- One of a pair of upright cheeks that hold a small camera at the nose of a quadcopter.
- It stands between two horizontal plates, 3 mm thick and 43 mm apart, and is shut in by them.
- Each horizontal plate has two slots for it, 5.7 mm long and 2.2 mm wide, with centres 11.5 mm apart fore and aft. Datum: the rear slot's centre, at mid-height between the plates.
- Camera: two M2 side screws, 6.5 mm ahead of the datum and 9 mm above and below it.
- A 5 mm pillar stands 12 mm ahead of the datum, 1.3 mm outside the cheek.
- Load: the camera's own weight and vibration. Outdoor use.
- 800 a year.

The slots are 2.2 mm wide, so 2 mm phenolic laminate fits with 0.2 mm of play. The load is small, and a flat part routed from sheet needs no bending or tooling.

Two tabs at the top and two at the bottom hold the cheek without screws. Each is 5.5 mm long and 3 mm high, so it ends within 0.2 mm of the outer face of its plate. The body between the shoulders is 42.8 mm high. That leaves 0.2 mm in the 43 mm space, so the cheek doesn't hold the plates apart.

A router can't cut a sharp inner corner. Small 1.2 mm holes drilled at the roots of the tabs clear the corners and let the shoulders sit flat.

The two camera holes are 2.2 mm, for M2. The cheek is 25 mm long, which leaves material around both tabs and the camera screws.

The model, in FreeCAD:

```python
"""Camera plate."""

import math

import FreeCAD as App
import Part
from FreeCAD import Vector

PLATE_T = 3
DECK_GAP = 43                    # between the plates
M2_CLEAR = 2.2
EDGE_BREAK = 0.3
CAMERA_T, CAMERA_REAR_Y, CAMERA_FRONT_Y, CAMERA_R = 2, 141, 166, 1.5
TAB_L, TAB_YS, TAB_PLAY = 5.5, (148.5, 160), 0.2
TAB_R, TAB_RELIEF_D, TAB_RELIEF_IN = 1.02, 1.2, 0.3         # routed corners, and the drilled reliefs that clear them
CAMERA_HOLE_Y, CAMERA_HOLE_PITCH = 155, 18                  # an M2 screw with its washer passes behind the nose standoff


def rounded(corners):
    """A face from corners (x, y, radius)."""
    points = [Vector(x, y, 0) for x, y, _ in corners]
    arcs = []
    for i, (x, y, radius) in enumerate(corners):
        corner = points[i]
        back = (points[i - 1] - corner).normalize()
        ahead = (points[(i + 1) % len(points)] - corner).normalize()
        half = back.getAngle(ahead) / 2
        setback = radius / math.tan(half)
        middle = corner + (back + ahead).normalize() * (radius / math.sin(half) - radius)
        arcs.append((corner + back * setback, middle, corner + ahead * setback))
    edges = []
    for i, (start, middle, end) in enumerate(arcs):
        edges.append(Part.Arc(start, middle, end).toShape())
        edges.append(Part.LineSegment(end, arcs[(i + 1) % len(arcs)][0]).toShape())
    return Part.Face(Part.Wire(edges))


def camera_profile():
    """x runs forward from the cheek's rear edge; y is up from its middle. The datum, the rear slot's centre, lies at x = 7.5, y = 0."""
    length, shoulder = CAMERA_FRONT_Y - CAMERA_REAR_Y, (DECK_GAP - TAB_PLAY) / 2
    edge = [(0, shoulder, CAMERA_R)]
    for y in TAB_YS:
        rear, front = (y - CAMERA_REAR_Y + way * TAB_L / 2 for way in (-1, 1))
        edge += [(rear, shoulder, TAB_R), (rear, shoulder + PLATE_T, EDGE_BREAK), (front, shoulder + PLATE_T, EDGE_BREAK), (front, shoulder, TAB_R)]
    edge.append((length, shoulder, CAMERA_R))
    return rounded(edge + [(x, -y, radius) for x, y, radius in edge[::-1]])


def camera_holes():
    """diameter: [(x, y), ...]: the camera's screws, and drilled reliefs at the roots of the tabs."""
    return {M2_CLEAR: [(CAMERA_HOLE_Y - CAMERA_REAR_Y, way * CAMERA_HOLE_PITCH / 2) for way in (-1, 1)],
            TAB_RELIEF_D: [(y - CAMERA_REAR_Y + i * (TAB_L / 2 + TAB_RELIEF_IN), way * ((DECK_GAP - TAB_PLAY) / 2 + TAB_RELIEF_IN))
                           for way in (-1, 1) for y in TAB_YS for i in (-1, 1)]}


profile = camera_profile()
part = profile.extrude(Vector(0, 0, CAMERA_T))
for d, places in camera_holes().items():
    for x, y in places:
        part = part.cut(Part.makeCylinder(d / 2, CAMERA_T + 2, Vector(x, y, -1)))

result = part
Part.show(result)
```
